Background: the elbow of a robot arm that carries a mine detector or a grass cutter. This part heads the forearm and turns in the upper arm's fork.
- Datum: the elbow pin's axis; x runs down the forearm.
- Pin 14 mm, in two flanged bushes 14 × 16 × 12 with 1 mm flanges. Fork gap 34.2; its web is 47 behind the pin.
- Forearm: carbon tube 32 × 28, starting at x = 21.
- An 8 mm stop pin crosses the fork, 21 from the axis and 160° round, over the top, from the upper arm's direction. The elbow must stop at 44° and 136° included.
- The stop takes 300 N m about the pin; the forearm takes 100 N sideways, 748 from the pin.
- Four cables of 2.5 to 4.5 mm and a 4 mm hose pass the pin and enter the tube.
- Two a year.

Cables must cross the joint just where the pin is, so I split the head into two lugs with a 10 mm slot between them. Each lug is 11 thick, the length of a bush behind its flange. Across the flanges it measures 34, which leaves 0.2 in the fork.

It is milled from 6061-T6. Both bush seats are reamed in line while the block is solid, and the slot is cut last.

The stop pin runs in an 8.4 mm notch in the lugs' rims, between heels of 24.5 radius. At 300 N m it presses with 300 / 0.021 = 14.3 kN over 2 × 11 × 8 mm, or 81 MPa.

A 27.8 mm spigot, 56 long, is bonded into the tube. Its 18 mm bore opens into the slot for the cables and leaves a 4.9 wall. The side load bends its root with 100 × 0.728 = 73 N m, which is 42 MPa. The stop's load comes through the spigot too, and bends its root with up to 300 N m, or 173 MPa; 6061-T6 yields at 276. A 1.5 fillet eases that corner.

The part in FreeCAD (millimetres):

```python
"""Elbow knuckle. Heads a forearm; the fork's stop pin runs in its notch."""

import math
import FreeCAD as App
import Part
from FreeCAD import Vector

LEAD_IN = 0.5  # chamfer at every seat and shaft end
GLUE = 0.2  # on the diameter of a bonded socket or spigot; links are bonded in a jig that holds their pivots parallel
DRILL_POINT = 140
SMALL_TUBE = (32, 28)
KNEE_PIN = 14
KNUCKLE_R = 17
KNUCKLE_W = 32
KNUCKLE_L = 20
KNUCKLE_SPIGOT, KNUCKLE_BORE, KNUCKLE_FILLET = 56, 18, 1.5  # 42 MPa at the root under the side load of 100 N
KNUCKLE_SLOT = (10, 13)
KNEE_STOP_PIN, KNEE_STOP_AT, KNEE_STOP_PLAY = (8, 45), (21, 160), 0.2  # across each fork, at that radius and angle from the link
HEEL_R, HEEL_TIP = 24.5, 18  # the pin runs in a notch between two heels of the knuckle; the upper heel's tip, in degrees
ELBOW_STOPS = (44, 136)
X = Vector(1, 0, 0)
Y = Vector(0, 1, 0)


def blind(p, way, d, depth):
    """A drilled hole that ends in the drill's point."""
    point = d / 2 / math.tan(math.radians(DRILL_POINT / 2))
    hole = Part.makeCylinder(d / 2, depth, p, way)
    return hole.fuse(Part.makeCone(d / 2, 0, point, p + way * depth, way))


def seat(p, way, d, depth):
    """A bore with a lead-in."""
    bore = Part.makeCylinder(d / 2, depth, p, way)
    return bore.fuse(Part.makeCone(d / 2 + LEAD_IN, d / 2, LEAD_IN, p, way))


def spigot(p, way, d, length):
    """A round end that enters a tube or a bore, with its lead-in."""
    shaft = Part.makeCylinder(d / 2, length - LEAD_IN, p, way)
    return shaft.fuse(Part.makeCone(d / 2, d / 2 - LEAD_IN, LEAD_IN, p + way * (length - LEAD_IN), way))


def polar(r, degrees):
    """A point in the XZ plane."""
    a = math.radians(degrees)
    return Vector(r * math.cos(a), 0, r * math.sin(a))


def plate(edges):
    """The knuckle's full width of a closed profile in the XZ plane."""
    face = Part.Face(Part.Wire(edges))
    return face.translated(Y * (-KNUCKLE_W / 2)).extrude(Y * KNUCKLE_W)


stops = ELBOW_STOPS

end, d, (slot, floor) = KNUCKLE_L + KNUCKLE_SPIGOT, SMALL_TUBE[1] - GLUE, KNUCKLE_SLOT
(r, pin), play = KNEE_STOP_AT, math.degrees(KNEE_STOP_PLAY / KNEE_STOP_AT[0])
first, last = pin + 180 - stops[1] + play, pin + 180 - stops[0] - play

# the upper heel leaves the round of the knuckle at a tangent
tangent = first - HEEL_TIP - math.degrees(math.acos(KNUCKLE_R / HEEL_R))
heels = [polar(KNUCKLE_R, tangent), *[polar(HEEL_R, a) for a in (first - HEEL_TIP, first, last)]]
top = Vector(0, 0, KNUCKLE_R)
corners = [*heels, Vector(KNUCKLE_L, 0, -KNUCKLE_R), Vector(KNUCKLE_L, 0, KNUCKLE_R), top]
knuckle = plate([
    Part.Arc(top, polar(KNUCKLE_R, (90 + tangent) / 2), heels[0]).toShape(),
    *[Part.LineSegment(a, b).toShape() for a, b in zip(corners, corners[1:])],
])

# notch for the stop pin
half = KNEE_STOP_PIN[0] / 2 + KNEE_STOP_PLAY
middle = (first + last) / 2
notch = plate([
    Part.Arc(polar(r + half, first), polar(r + half, middle), polar(r + half, last)).toShape(),
    Part.Arc(polar(r + half, last), polar(r, last) + polar(half, last + 90), polar(r - half, last)).toShape(),
    Part.Arc(polar(r - half, last), polar(r - half, middle), polar(r - half, first)).toShape(),
    Part.Arc(polar(r - half, first), polar(r, first) + polar(half, first - 90), polar(r + half, first)).toShape(),
])
knuckle = knuckle.cut(notch)

knuckle = knuckle.fuse(spigot(Vector(KNUCKLE_L, 0, 0), X, d, KNUCKLE_SPIGOT)).removeSplitter()
root = [e for e in knuckle.Edges if isinstance(e.Curve, Part.Circle) and abs(e.Curve.Center.x - KNUCKLE_L) < 0.01]
knuckle = knuckle.makeFillet(KNUCKLE_FILLET, root)

for s in (-1, 1):
    knuckle = knuckle.cut(seat(Vector(0, s * KNUCKLE_W / 2, 0), Y * -s, KNEE_PIN + 2, KNUCKLE_W / 2))
knuckle = knuckle.cut(blind(Vector(end, 0, 0), X * -1, KNUCKLE_BORE, end - floor + 2))

gap = Part.makeBox(HEEL_R + floor, slot, 2 * HEEL_R, Vector(-HEEL_R, -slot / 2, -HEEL_R))
gap = gap.makeFillet(4.2, [e for e in gap.Edges if abs(e.CenterOfMass.x - floor) < 0.01 and abs(e.CenterOfMass.z) < 0.01])
knuckle = knuckle.cut(gap).removeSplitter()

result = knuckle
Part.show(result)
```
